On a wafer polisher, a loose conditioning ring spins on the pad against two rollers. This part reaches from a post to the first roller and carries the yoke of the second. Sizes in mm; x from the post's axis.
- Clamp block, underneath: 36 round with an ear 26 wide back to x -26; M3 threads at x -18, y ±8.5 and x 7, y ±13.
- Height sleeve: 22 diameter, passes up through the arm on the post's axis.
- First roller: hangs on an 8 mm axle at x 163, nut on top.
- Yoke: lies on top under an M8 screw at x 84, or at x 104 for other rings. The screw is set from above.
- The ring's wall stands 17 from the roller's axis; the ring must lift straight out.
- Blocked arm: 175 N sideways at the first roller.
- Slurry of pH 10; lifted off by hand.
- 240 a year.

A flat bar is enough here, as block, yoke and roller all fasten to its top or underside. It is laser-cut from 6 mm 304 stainless, which stands the slurry, and polished because it is handled.

The 6 mm gives the M8 holes 6 / 1.25 = 4.8 turns of thread, so the yoke needs no nut underneath. Two such holes, 20 mm apart, extend the range of rings.

The bar narrows from 36 mm at the post to a tip of 8 mm radius, as the bending moment falls towards the roller. The tip stays 9 mm from the ring's wall, so the ring lifts past it. The root follows the block's outline.

The weakest section runs through the front M3 holes beside the sleeve: 175 N × 156 mm = 27.3 N m, and on 700 mm³ that is 39 MPa. The sleeve's hole is 22.2 mm, 0.1 mm clear all round.

CAD program (build123d, mm):

```python
"""Arm."""

import math
from build123d import *

ARM_T = 6
ARM_L = 163
ARM_TIP_R = 8
AXLE_HOLE = 8.2
YOKE_HOLES = (84, 104)
BLOCK_R = 18
BLOCK_EAR = 26
BLOCK_EAR_W = 26
ARM_SCREWS = [(x, side * y) for x, y in ((-18, 8.5), (7, 13)) for side in (-1, 1)]
SLEEVE_D = 22
CLEAR = {3: 3.4, 4: 4.5, 5: 5.5, 6: 6.6, 8: 9}
CUT = Mode.SUBTRACT


def lozenge(r0, r1, length, turn=0):
    """Two round ends, the first at the origin, joined by their tangents."""
    s = (r0 - r1) / length
    c = math.sqrt(1 - s * s)
    with BuildSketch() as outline:
        with BuildLine():
            ThreePointArc((r0 * s, r0 * c), (-r0, 0), (r0 * s, -r0 * c))
            Line((r0 * s, -r0 * c), (length + r1 * s, -r1 * c))
            ThreePointArc((length + r1 * s, -r1 * c), (length + r1, 0), (length + r1 * s, r1 * c))
            Line((length + r1 * s, r1 * c), (r0 * s, r0 * c))
        make_face()
    return outline.sketch.rotate(Axis.Z, turn)


def arm_root():
    """The outline that the clamp block and the arm's root share."""
    with BuildSketch() as outline:
        Circle(BLOCK_R)
        RectangleRounded(BLOCK_EAR, BLOCK_EAR_W, 2, align=(Align.MAX, Align.CENTER))
        fillet(outline.vertices().filter_by_position(Axis.X, -BLOCK_R, 0), 8)
    return outline.sketch


with BuildPart() as arm:
    with BuildSketch():
        add(arm_root())
        add(lozenge(BLOCK_R, ARM_TIP_R, ARM_L))
        Circle(SLEEVE_D / 2 + 0.1, mode=CUT)
        with Locations(*ARM_SCREWS):
            Circle(CLEAR[3] / 2, mode=CUT)
        with Locations(*[(x, 0) for x in YOKE_HOLES]):  # tapped M8: the thread bears 11 kN, and the yoke needs 6
            Circle(8 / 2, mode=CUT)
        with Locations((ARM_L, 0)):
            Circle(AXLE_HOLE / 2, mode=CUT)
    extrude(amount=ARM_T)

result = arm.part
```
